Here is the fixed pivot for a rocker that carries a shaking sieve. Four per machine, 80 a year.

The datum is the pivot's axis where it meets your inner face. A steel frame rail, a 30 mm square tube with a 1.5 mm wall, runs 22 mm above the axis, its inner edge in line with that face. A side sheet closes things off 30 mm outboard. The rocker's eye, 38 mm across, swings 2 mm inboard.

The pivot is a bought shoulder screw with a 10 mm shoulder and M8 thread. It clamps a bearing's inner ring between two shims, each 2 mm thick and 14 mm across, against your face, so the shoulder enters 4 mm, or 5.4 at worst, and must not touch bottom. The thread starts 2.8 mm beyond the shoulder. Load is 820 N along the rocker, reversing 428 times a minute, at 6 mm from your face. Sand and salt all round.

The screw decides the thickness. Its shoulder needs a close 10 mm bore deeper than 5.4 mm, so I ream 6 mm. Behind that I want about one diameter of M8 thread. A 15 mm plate gives 8.2 mm engaged, and the screw's tip still ends well short of the side sheet.

The outline is laser cut from S235, as the lug is welded to the rail. It widens from 28 mm at its rounded foot to 48 mm at the rail for a long seam. The 820 N acts 13.5 mm from the plate's middle, so at most 11 N m bends the seam sideways. On 48 × 15 mm that is about 6 MPa in the plate, low enough for constant reversals.

The rail's wall is too thin for it, though. The lug's back meets the 1.5 mm underside midway between the rail's side walls. Taken about the inner wall, 820 N × 6.75 / 14.25 puts 388 N there, and 388 × 28.5 / 8 bends the underside with 1,380 N mm. On 48 × 1.5 mm that is about 77 MPa each way, where the edge of a weld stands about 30. So I ask the rail's designer for a 3 mm wall, which brings this down to about 21 MPa and adds about 1.2 kg to each rail. The rail's end caps and rivets have to suit the thicker wall. The lug keeps its shape, and none is to be welded to a 1.5 mm rail.

Welding would pull a finished bore out of line, so it is reamed and tapped afterwards. A 0.3 mm lead-in starts the shoulder. Bore and shim seat stay masked when the rest is powder coated.

The model, in build123d:

```python
"""Rocker lug. It lies on its inner face, with the pivot's axis at the origin: z points outboard, and y up to the rail."""

import math
from build123d import *

CUT = Mode.SUBTRACT
SHOULDER_SCREWS = {10: (8, 13, 6.25, 2.8, 16, 7, 5), 16: (12, 18, 9.4, 4, 24, 11, 8)}  # thread, its length, neck, its length, head, its height, key
TUBE = 30
TRAILER_TOP = 248
UNDER_RAIL = TRAILER_TOP - TUBE
ROCKER_Z = 196
ROCKER_LUG_T = 15
ROCKER_SHOULDER = (10, 16)
ROCKER_PILOT, ROCKER_LEAD_IN = 6, 0.3  # the pilot bore is deeper than the shoulder reaches, so the head clamps the inner ring


def outline(points, plane=Plane.XY):
    """A sketch through corners (u, v), or (u, v, radius) where they are rounded."""
    runs = []
    for before, here, after in zip([points[-1], *points], points, [*points[1:], points[0]]):
        p = Vector(*here[:2])
        if len(here) > 2 and here[2]:
            a, b = (Vector(*before[:2]) - p).normalized(), (Vector(*after[:2]) - p).normalized()
            half, r = math.acos(a.dot(b)) / 2, here[2]
            runs.append([p + a * (r / math.tan(half)), p + (a + b).normalized() * (r / math.sin(half) - r), p + b * (r / math.tan(half))])
        else:
            runs.append([p])
    edges = []
    for run, following in zip(runs, [*runs[1:], runs[0]]):
        if len(run) > 1:
            edges.append(Edge.make_three_point_arc(*run))
        if (following[0] - run[-1]).length > 1e-6:
            edges.append(Edge.make_line(run[-1], following[0]))
    return plane * Face(Wire(edges))


def chamfered(profile):
    """A lathe profile of (diameter, z) or (diameter, z, chamfer) as plain (radius, z) corners."""
    corners = []
    for before, here, after in zip([profile[-1], *profile], profile, [*profile[1:], profile[0]]):
        p = Vector(here[0] / 2, here[1])
        ends = [p + (Vector(q[0] / 2, q[1]) - p).normalized() * here[2] for q in (before, after)] if len(here) > 2 else [p]
        corners += [(q.X, q.Y) for q in ends]
    return corners


def turned(profile):
    return outline(chamfered(profile), Plane.XZ)


def pivot_bore(length):
    """The hole for a rocker's ISO 7379 screw: an H7 pilot for its shoulder, and its thread from there on."""
    d = ROCKER_SHOULDER[0]
    thread = SHOULDER_SCREWS[d][0]
    return turned([(0, 0), (d + 2 * ROCKER_LEAD_IN, 0), (d, ROCKER_LEAD_IN), (d, ROCKER_PILOT), (thread, ROCKER_PILOT + 0.3 * (d - thread)), (thread, length), (0, length)])


top = UNDER_RAIL - ROCKER_Z
with BuildPart() as lug:
    extrude(outline([(-14, -13, 10), (14, -13, 10), (24, top), (-24, top)]), ROCKER_LUG_T)
    revolve(pivot_bore(ROCKER_LUG_T), Axis.Z, mode=CUT)

result = lug.part
```
